A folding drone arm has to click into place when open and when folded, and this spring makes the click: it must hold at least 30 N mm against a rotor drag of 9 N mm, yet let go by hand. The arm's plastic hub has a radius of 5.5 mm and two notches, 0.35 mm deep with a 1.6 mm radius; measured from the hub's axis, the spring is backed by a plane at 5.98 mm, in two 1 mm slots whose inner edges are 15.6 mm apart and whose closed ends are 17.5 mm apart, with 7 mm of height. Make 400,000 a year.

In so little room a flat leaf across the two slots is the simplest spring. I stamp it from hard 301 strip, 0.25 mm thick and 6.6 mm high, with the grain along its length because that's the way it bends. It's 17.2 mm long and lies loose in the slots, without fasteners.

A nose formed in the middle has an outer radius of 1.45 mm, so it beds in the 1.6 mm notch. It reaches 0.3 mm past the notch's floor, and that preload takes up the play. Riding over the hub, the leaf bends 0.3 + 0.35 = 0.65 mm.

As a simple beam it then presses with about 13 N, and its stress is 6Etδ/L² = 6 x 190,000 x 0.25 x 0.65 / 15.6² = 760 MPa. That's high even for hard strip, and tolerances add to it. I expect a hold of about 50 N mm; both hold and lasting set need a test.

The part in CadQuery (millimetres):

```python
"""Detent spring. A steel leaf that is seated at both ends and clicks into the notches of a hub.

The origin is midway along the leaf, in the middle of its thickness at the flat ends and level with its lower edge.
The nose points to +x, and the hub's axis stands upright at x = 5.85, y = 0.
"""

import math
import cadquery as cq

LEAF_L = 17.2
LEAF_T = 0.25
LEAF_H = 6.6
LEAF_R, LEAF_ANGLE, LEAF_FLANK = 1.2, 40, 0.4  # its nose: inner radius, slope, straight between the bends
LEAF_BUMP = (2 * LEAF_R + LEAF_T) * (1 - math.cos(math.radians(LEAF_ANGLE))) + LEAF_FLANK * math.sin(math.radians(LEAF_ANGLE))


def leaf_line(d):
    """Half of the detent spring's line at d in front of its middle, from its nose outward: the ends of two arcs and two straights."""
    r, sin, cos = LEAF_R + LEAF_T / 2, math.sin(math.radians(LEAF_ANGLE)), math.cos(math.radians(LEAF_ANGLE))
    return [
        (LEAF_BUMP + d, 0),
        (LEAF_BUMP - r * (1 - cos) + d * cos, r * sin + d * sin),
        (r * (1 - cos) + d * cos, r * sin + LEAF_FLANK * cos + d * sin),
        (d, 2 * r * sin + LEAF_FLANK * cos),
        (d, LEAF_L / 2),
    ]


def across(point):
    """The same point on the other half of the leaf."""
    return (point[0], -point[1])


nose, a, b, c, end = leaf_line(LEAF_T / 2)
back_nose, back_a, back_b, back_c, back_end = leaf_line(-LEAF_T / 2)

leaf = (
    cq.Workplane("XY")
    # front, from +y to -y
    .moveTo(*end)
    .lineTo(*c)
    .tangentArcPoint(b, relative=False)
    .lineTo(*a)
    .threePointArc(nose, across(a))
    .lineTo(*across(b))
    .tangentArcPoint(across(c), relative=False)
    .lineTo(*across(end))
    # back, from -y to +y
    .lineTo(*across(back_end))
    .lineTo(*across(back_c))
    .tangentArcPoint(across(back_b), relative=False)
    .lineTo(*across(back_a))
    .threePointArc(back_nose, back_a)
    .lineTo(*back_b)
    .tangentArcPoint(back_c, relative=False)
    .lineTo(*back_end)
    .close()
    .extrude(LEAF_H)
)

result = leaf
```
